On each side of a spraying drone, one member must run between the front and rear leg and carry half the tank.

Datum: the floor under the aircraft's centre, x sideways, y fore and aft, z up. The tank's ledge has its underside at z = 310, with M6 bolts pointing down at x = 184, y = ±87. Each leg is a 20 mm tube whose axis runs straight from (102.9, ±132.3, 507) to (245, ±367, 133). The tee clamp on each leg takes a 20 mm round end, square to the leg, with M4 bolts 25 and 42 mm from the leg's axis, which stand square to both leg and end.

Full tank, pump and battery weigh 35 kg on four bolts. Allow 3 g, so 258 N at each. Spray runs over it. 600 a year.

The member has to lie flat under the ledge, yet meet two sloping legs squarely. A bent tube does both in one piece: 20 x 2 mm, 6061-T6, anodised.

The middle runs straight at x = 184, z = 300, so its crown touches the ledge at 310. At y = ±165 each end turns by about 30°, on a 45 mm radius, toward the point where it meets the leg at a right angle. That stretches the outside of the bend by about 10/45 = 22%, and T6 tears at some 10%, so the tube is bent in the T4 temper and aged to T6 afterwards. The ends stop 14 mm from the leg's axis, 4 mm short of its surface, which leaves room for bending tolerance.

The 6.6 mm holes for the tank's bolts go through top and bottom, the worst place for bending. The clamps lie about 151 mm further out, so the moment there is 258 N x 0.151 m = 39 N m. With the hole taken out, the section modulus is about 270 mm³, which gives 145 MPa. The alloy yields above 240.

The part in build123d (millimetres):

```python
"""Brace."""

from build123d import *

ARM_Z = 597  # the arms' axes over the floor
CLEAR = {3: 3.4, 4: 4.5, 6: 6.6}  # clearance holes
ROOT_H = 50
SPACER_ROWS = (108, 137, 166)
SPACER_Y = 23
PLATE_T = 3
LOWER_Z = ARM_Z - ROOT_H / 2 - PLATE_T
LEG_D = 20
LEG_WALL = 2
BEND_R = 45
LEG_TOP = (Rot(0, 0, -60) * Pos(SPACER_ROWS[-1], SPACER_Y)).position  # the leg's top, under the outermost spacer in the root of a rotor arm
SOCKET_FLOOR = 5
COUPLER_R = 13.5
SKID_X, SKID_END = 289, 232
LEG_PATH = [(LEG_TOP.X, LEG_TOP.Y, LOWER_Z - SOCKET_FLOOR), (LEG_TOP.X, LEG_TOP.Y, 507), (245, -367, 133), (SKID_X, -292, COUPLER_R), (SKID_X, -SKID_END, COUPLER_R)]
BRACE_X, BRACE_Z, BRACE_BEND, BRACE_STOP = 184, 300, 165, 14
CLAMP_BOLTS = (25, 42)
TANK_BOLT_Y = 87
LEG_WAY = (Vector(LEG_PATH[2]) - Vector(LEG_PATH[1])).normalized()
BRACE_CORNER = Vector(BRACE_X, -BRACE_BEND, BRACE_Z)
CLAMP_AT = Vector(LEG_PATH[1]) + LEG_WAY * (BRACE_CORNER - Vector(LEG_PATH[1])).dot(LEG_WAY)  # the brace meets the leg square
BRACE_WAY = (BRACE_CORNER - CLAMP_AT).normalized()
BRACE_END = CLAMP_AT + BRACE_WAY * BRACE_STOP
BRACE_PATH = [tuple(BRACE_END), tuple(BRACE_CORNER), (BRACE_X, BRACE_BEND, BRACE_Z), (BRACE_END.X, -BRACE_END.Y, BRACE_END.Z)]


def flipped(point, sx, sy):
    x, y, z = point
    return Vector(sx * x, sy * y, z)


def clamp_place(sx, sy):
    """x runs along the leg, y into the brace."""
    along, into = flipped(LEG_WAY, sx, sy), flipped(BRACE_WAY, sx, sy)
    return Plane(flipped(CLAMP_AT, sx, sy), x_dir=along * sx * sy, z_dir=along.cross(into) * sx * sy).location


def bent_tube(points):
    with BuildPart() as tube:
        with BuildLine() as path:
            FilletPolyline(*points, radius=BEND_R)
        with BuildSketch(Plane(points[0], z_dir=Vector(points[1]) - Vector(points[0]))):
            Circle(LEG_D / 2)
            Circle(LEG_D / 2 - LEG_WALL, mode=Mode.SUBTRACT)
        sweep(path=path.line)
    return tube.part


BRACE_BOLT_SEATS = [clamp_place(1, sy) * Pos(0, y) for sy in (1, -1) for y in CLAMP_BOLTS]

with BuildPart() as brace:
    add(bent_tube(BRACE_PATH))
    with Locations(*BRACE_BOLT_SEATS):
        Cylinder(CLEAR[4] / 2, 2 * LEG_D, mode=Mode.SUBTRACT)
    with Locations((BRACE_X, TANK_BOLT_Y, BRACE_Z), (BRACE_X, -TANK_BOLT_Y, BRACE_Z)):
        Cylinder(CLEAR[6] / 2, 2 * LEG_D, mode=Mode.SUBTRACT)

result = brace.part
```
